In a robot's wheel hub, three planet gears turn on fixed pins. One end of each pin sits in the motor housing; this piece holds the other and carries the wheel's outboard bearing.

Datum: the tops of the housing's three pillars, outward positive.
- Pins: 5 mm hardened, on a 39.6 mm circle, ending at +3.7. Each loads this piece with 300 N.
- Pillars: 51.6 mm across outside, M4 threads on a 44 mm circle, midway between the pins.
- Bearing 17 × 30 × 7 mm: its inner ring starts at +4.6, stands still and needs 0.3 mm of end float. It is already in the wheel's cover, which must go on by hand. It brings 1 kN across.
- The turning cover's inside is at +4.8; a cap is at +12.
- At assembly a gear ring, about 52.9 mm across its tooth tips, passes over this piece.

Greased, sealed; 240 a year.

Pins and bearing must share one axis, so I make one piece: a disc with a stub, turned from 6061-T6.

The disc is 51.6 mm across, like the pillars. It passes the gear ring, and the common diameter centres both parts while the pin seats are reamed through them together, to 4.98 mm for a press fit. At 3.8 mm thick it grips 3.7 mm of pin: 300 N / (5 × 3.7) = 16 MPa.

M4 button heads, 2.2 mm high, would hit the turning cover. They sit in slots 1.7 mm deep, which brings their tops to +4.3, 0.5 mm clear. The heads reach the disc's edge anyway, so slots open to the outside are simpler than counterbores.

The stub is 16.98 mm, a sliding fit that lets the cover go on without a press. Its 20 mm shoulder ends at +4.3, which gives the float, and its tip at +11.1 stays clear of the cap.

The part in FreeCAD (millimetres):

```python
"""Planet carrier. z points outward along the wheel's axis; the tops of the pillars, the brief's datum, are at z = 54.2 (CARRIER_AT)."""

import math
import FreeCAD as App
import Part
from FreeCAD import Vector

CLEAR = {3: 3.4, 4: 4.5, 5: 5.5, 6: 6.6, 8: 8.4}
HUB_OUT = 68
OUTER_BEARING, STUB_AT, END_FLOAT = (17, 30, 7), 58.5, 0.3  # 6903, the floating bearing: its inner ring stands still under the load and slides on its greased stub
OUTER_AT = STUB_AT + END_FLOAT
MODULE = 0.6
SUN_TEETH = 12
PLANET_TEETH = 54
RING_AT = 46.5
RING_W = 7
ORBIT = MODULE * (SUN_TEETH + PLANET_TEETH) / 2
PLANET_PIN = (5, 23.8)
PLANET_WASHER, PLANET_PLAY = (5.1, 10, 0.5), 0.2
CARRIER_D, CARRIER_AT, CARRIER_T = 51.6, RING_AT + RING_W + PLANET_PLAY + PLANET_WASHER[2], 3.8
PILLAR_PCD = 44
CARRIER_SLOT = (7.938, 1.7)


def polar(r, angle):
    return r * math.cos(math.radians(angle)), r * math.sin(math.radians(angle))


def circle_of(d, count, first=0):
    return [polar(d / 2, first + k * 360 / count) for k in range(count)]


def turned(profile):
    """The half section (radius, z) of a turned piece."""
    points = [Vector(r, 0, z) for r, z in profile]
    return Part.Face(Part.makePolygon(points + points[:1]))


OUTER_END = OUTER_AT + OUTER_BEARING[2]
PLANETS = circle_of(2 * ORBIT, 3)
PIN_SEAT = PLANET_PIN[0] - 0.02  # reamed under size for the planets' pins
PILLARS, CARRIER_TOP = circle_of(PILLAR_PCD, 3, 60), CARRIER_AT + CARRIER_T
STUB_SEAT = OUTER_BEARING[0] / 2 - 0.01  # a sliding seat, so that the outer cover goes on by hand
CARRIER_PROFILE = [
    (0, CARRIER_AT), (CARRIER_D / 2 - 0.2, CARRIER_AT), (CARRIER_D / 2, CARRIER_AT + 0.2), (CARRIER_D / 2, CARRIER_TOP), (10, CARRIER_TOP), (10, STUB_AT),
    (STUB_SEAT, STUB_AT), (STUB_SEAT, OUTER_END - 1), (STUB_SEAT - 0.5, OUTER_END - 0.5), (0, OUTER_END - 0.5),
]

width, deep = CARRIER_SLOT
carrier = turned(CARRIER_PROFILE).revolve(Vector(0, 0, 0), Vector(0, 0, 1), 360)
for holes, d in ((PLANETS, PIN_SEAT), (PILLARS, CLEAR[4])):
    for x, y in holes:
        carrier = carrier.cut(Part.makeCylinder(d / 2, 2 * HUB_OUT, Vector(x, y, -HUB_OUT)))

# for the screws' heads
inner, outer, floor = PILLAR_PCD / 2, PILLAR_PCD / 2 + width, CARRIER_TOP - deep
a, b = Vector(inner, width / 2, floor), Vector(inner, -width / 2, floor)
c, d = Vector(outer, -width / 2, floor), Vector(outer, width / 2, floor)
outline = Part.Wire([
    Part.Arc(a, Vector(inner - width / 2, 0, floor), b).toShape(),
    Part.LineSegment(b, c).toShape(),
    Part.LineSegment(c, d).toShape(),
    Part.LineSegment(d, a).toShape(),
])
slot = Part.Face(outline).extrude(Vector(0, 0, deep))
for k in range(3):
    carrier = carrier.cut(slot.rotated(Vector(0, 0, 0), Vector(0, 0, 1), 60 + k * 120))

result = carrier.removeSplitter()
Part.show(result)
```
